Background: each rotor of a toy quadcopter turns on a short upright shaft, between a gear below and a plastic propeller driver above. Heights are from the body's seam.

What it must do:
- Run in two oil-filled bronze bushes of 2.0 mm bore, at −7.5 to −5.5 mm and at 5 to 7 mm.
- Carry a plastic gear with a blind bore of 1.78 mm, floor at −12.2 mm and mouth at −7.8 mm. The gear goes on last, so the shaft's lower end must first pass down through both bushes.
- Hold the driver, which is moulded round it from 7.0 mm upward. A 1.4 mm screw crosses the axis at 15 mm and must stay clear.
- Pass on 4.8 mN m and 0.43 N of lift at 6,200 rpm, and survive crashes.
- 800,000 pieces a year.

The order of assembly sets the diameters. The lower end measures 1.88 mm over its knurl: small enough to pass the 2.0 mm bushes, yet 0.1 mm tight in the gear's bore. The journal is 1.97 mm, with 0.03 mm of play.

Above the bushes a groove of 1.7 mm, from 10.8 to 11.6 mm, keys the moulded driver against the lift. Over it a knurl of 2.1 mm takes the torque. The shaft ends at 13.6 mm, 0.7 mm below the cross screw.

Stress is low: in the groove, 4.8 N mm of torque gives about 5 MPa. Wear and crashes decide the material, so it is 420 stainless steel, hardened. At 800,000 a year the blanks are cut from wire and headed, and the groove and knurls rolled. Only the journal is then ground, centreless. Both ends are bevelled; the lower one leads into the bushes and the gear.

The model, in build123d:

```python
"""Rotor shaft."""

from functools import cache
from build123d import *

GEAR_Z = -13.2
GEAR_WEB = 1
BUSH_BORE = 2
LOWER_BUSH_Z = -7.5
SHAFT_D, SHAFT_WIRE, SHAFT_END_D, SHAFT_TOP = BUSH_BORE - 0.03, 2.1, 1.88, 13.6
SHAFT_GROOVE = (1.7, 10.8, 11.6)  # diameter, from, to
END_FLOAT = 0.3  # what is left when the shaft stands on the floor of the gear's bore
HUB_TOP, SHAFT_FOOT = LOWER_BUSH_Z - END_FLOAT, GEAR_Z + GEAR_WEB


def shaft_profile(journal=SHAFT_D, groove=True):
    end, wire, (neck, low, high) = SHAFT_END_D / 2, SHAFT_WIRE / 2, SHAFT_GROOVE
    waist = [(journal / 2, low), (neck / 2, low), (neck / 2, high), (wire, high)] if groove else []
    return [(0, SHAFT_FOOT), (end - 0.2, SHAFT_FOOT), (end, SHAFT_FOOT + 0.35), (end, HUB_TOP), (journal / 2, LOWER_BUSH_Z), *waist,
            (wire, SHAFT_TOP - 0.25), (wire - 0.15, SHAFT_TOP), (0, SHAFT_TOP)]


@cache
def make_rotor_shaft():
    """Hardened, and ground from the gear up into the driver. The lower end is smaller, so that its knurl passes the bushes. Both knurls are drawn plain, over their crests"""
    with BuildPart() as shaft:
        with BuildSketch(Plane.XZ):
            Polygon(*shaft_profile(), align=None)
        revolve(axis=Axis.Z)
    return shaft.part


result = make_rotor_shaft()
```
